The magnets of a 6,000 rpm servo rotor are held by a wound glass bandage, and at each end something must cover the bandage's edge so that it can't lift or fray. Measured outward from the core's end face, the tape steps down to 26.4 mm across at 2 mm and ends at 4.4 mm. Beyond it the brass end plate has a turned land 26.6 mm across, from 4.9 mm to its end at 7 mm, with a 23 mm bore inside. The rotor has to pass a 29 mm stator bore during assembly, and the part must not draw flux from the magnets. It may be warmed to 150 °C for fitting, but no hotter. The quantity is 40,000 a year, two for each rotor.

A ring that grips the brass land and reaches back over the tape needs no glue to stay on. Stainless 304 is practically non-magnetic, and a ring turned from tube wastes less metal than one from bar, though over half of the tube still ends as chips.

The bore is 26.56 mm, 0.04 mm under the land. At 150 °C it grows by about 0.06 mm and slips on. The brass rim, 1.8 mm thick, gives way by about half the grip, which leaves some 150 MPa in the ring. Brass expands more than this steel, so a hot rotor tightens the fit.

Over the tape the same bore leaves 0.08 mm all round. The ring never presses on the glass, and resin can fill the gap. It starts at 2.4 mm and so covers nearly all of the stepped-down tape.

An inward lip, 0.8 mm thick, stops on the end plate's face and sets the position. At 28.2 mm outside, the ring passes the stator with 0.4 mm to spare all round.

CAD program (CadQuery, mm):

```python
"""Bandage ring."""

import cadquery as cq

PLATE_H = 7
PLATE_RIM_BORE = 23
RING_D, RING_START, RING_T = 28.2, 2.4, 0.8
RING_SEAT_D, RING_GRIP = 26.6, 0.04  # the ring grips a turned land of the end plate and clears the tape, whose end is potted under it
EDGE = 0.3

RING_BORE = RING_SEAT_D - RING_GRIP
RING_INNER_LINE = [
    (RING_BORE / 2 + EDGE, RING_START),
    (RING_BORE / 2, RING_START + EDGE),
    (RING_BORE / 2, PLATE_H),
    (PLATE_RIM_BORE / 2, PLATE_H),
    (PLATE_RIM_BORE / 2, PLATE_H + RING_T),
]

ring = (
    cq.Workplane("XZ")
    .polyline([*RING_INNER_LINE, (RING_D / 2, PLATE_H + RING_T), (RING_D / 2, RING_START)])
    .close()
    .revolve(360, (0, 0, 0), (0, 1, 0))
)

result = ring
```
